- The fixed pivot of the link that bends a prosthetic finger's middle joint.
- Datum: the middle of the finger's width; x runs along the pin.
- It is held in two aluminium lugs, from x = -4.3 to -3.4 and from 3.4 to 4.3, each with a reamed hole of 1.98 mm.
- Between them a bronze sleeve, 6.6 mm long with a 2.06 mm bore, rocks on it in grease.
- Load: up to 190 N across the pin, through the sleeve.
- The finger's bone sweeps past the lugs at x = ±4.95 and must not touch.
- It goes in from +x as the last step, and may see splashes.
- 400 a year.

The holes call for a 2 mm pin: 0.02 mm of press in the lugs and 0.06 mm of play in the sleeve. Bending loads it most: with the force spread along the sleeve it is 95 x (3.85 - 1.65) = 209 N mm on 0.785 mm3, or 266 MPa, which cold-drawn bar bears. The lug under the head sees 95 / (2 x 0.9) = 53 MPa. In the far lug the tip's taper leaves only 0.6 mm of full shank, which makes 95 / (2 x 0.6) = 79 MPa. Good aluminium bears both.

A plain pin could be pushed in too far and meet the bone on the other side. A head stops it, and is turned in one piece with the shank from cold-drawn 3 mm bar. The head is 3 mm across and only 0.4 mm high, which leaves 0.25 mm to the passing bone.

The shank is 8.6 mm long and ends flush with the far lug. Its tip tapers over 0.3 mm, to find the sleeve and the second hole. The pin is 303 stainless, as splashes reach this joint. This free-cutting grade turns well, but its sulphur makes it apt to crack in cold heading, so a pin headed from wire must be of 304 instead.

The model, in OpenSCAD:

```openscad
// Ground pin. It lies along z, with the underside of its head at z = 0: that is x = 4.3 in the finger, and +z is the finger's +x.

$fn = 96;

PIN = 2;
PIN_LEAD = 0.3;
WHEEL_W = 4;
PLATE_T = 1;
// on each side of the finger's worm wheel and its plates: their play, and how far the knuckle's bush stands proud of the aluminium
SIDE_PLAY = 0.1;
BUSH_PROUD = 0.3;
SLOT = WHEEL_W / 2 + PLATE_T + SIDE_PLAY + BUSH_PROUD;
LUG = SLOT + 0.9;
GROUND_HEAD = [3, 0.4];

diameter = PIN;
length = 2 * LUG;
head = GROUND_HEAD;

r = diameter / 2;
rim = head[0];
height = head[1];

rotate_extrude()
    polygon([
        [0, -length],
        [r - PIN_LEAD, -length],
        [r, PIN_LEAD - length],
        [r, 0],
        [rim / 2, 0],
        [rim / 2, height],
        [0, height]
    ]);
```
